Each of the robot's three largest motors carries its terminal box at the rear end, and this lid closes it. The box is a square of 180 mm with its corners cut off by 44 mm, with walls 5 mm thick. M5 threads stand at (±82, ±42) mm from the centre. A rubber gasket of the box's outline goes underneath and is squeezed to 1.2 mm.

Wires at 400 V lie inside, so the lid may come off only with a tool. IP54 applies. One motor stands upright with its lid on top, where dust and spatter settle; the other two lie level and swing close to other links. Three lids per robot make 180 a year.

The three motors share one terminal box section, so one lid serves them all. It follows the box's outline exactly, 180 mm across with 44 mm corner cuts. Only the four screw heads stand out toward the neighbouring links, by 5 mm, and on the upright motor no rim holds dirt.

The lid is flat because the box's own rim and the gasket do the sealing. It needs only to stay stiff between screws and to stop spatter. Aluminium 5052 sheet of 3 mm stops spatter, does not rust and adds little weight to a moving arm, but it is not stiff enough for a gasket of solid rubber. Two of the box's sides lie 48 mm beyond the screws; to squeeze 1.5 mm rubber to 1.2 mm takes some 0.8 MPa, or 370 N on such a side's rim of 92 x 5 mm, and even if the lid were clamped right across at the screws it would bend there by 370 x 48³ / (3 x 70 000 x 405) = 0.48 mm, more than the 0.3 mm of squeeze. With such a gasket the box would miss IP54. The gasket's designer is therefore asked for soft closed-cell sponge rubber 2 mm thick, with 8 mm holes at the screws and in each a steel spacer 8 mm across and 1.2 mm thick. At 1.2 mm this sponge pushes back with some 0.05 MPa, or 23 N on such a side and 31 N on the two slanting sides next to it. Even if all 54 N stood at the middle of the side, the lid would rise there by 54 x 48² x (3 x 84 + 2 x 48) / (6 x 70 000 x 405) = 0.25 mm beyond the screws, and by 54 x 164³ / (48 x 70 000 x 202.5) = 0.35 mm between them, 0.6 mm in all. The push fades as the lid rises, so the two balance at 0.6 x 0.8 / (0.6 + 0.8) = 0.34 mm: of the 0.8 mm of squeeze 0.46 mm is left, 23% of the sponge, and the box is shut all round as IP54 asks. At 180 a year it is laser-cut, with no stamping tool to pay for, and then painted. Paint all over would part the lid from the earthed motor case, and a loose wire could then put 400 V on it: a circle of 10 mm round each hole is masked on the outer face, so that the screw heads bear on bare metal.

Four 5.5 mm holes let M5 screws through, so the box opens only with a key. Each hole leaves 5 mm of metal to the edge.

CAD program (CadQuery, mm):

```python
"""Large motor lid."""

import cadquery as cq

CLEARANCE = {5: 5.5}
LID_T = 3
flats = 180
bevel = 44

lid = (
    cq.Workplane("XY")
    .rect(flats, flats)
    .extrude(LID_T)
    .edges("|Z")
    .chamfer(bevel)
)

# no paint within 10 mm circles round them on the outer face: the screw heads earth the lid
lid = (
    lid.faces(">Z")
    .workplane(origin=(0, 0, LID_T))
    .rect(2 * (flats / 2 - 8), 2 * (flats / 2 - bevel - 4), forConstruction=True)
    .vertices()
    .hole(CLEARANCE[5])
)

result = lid
```
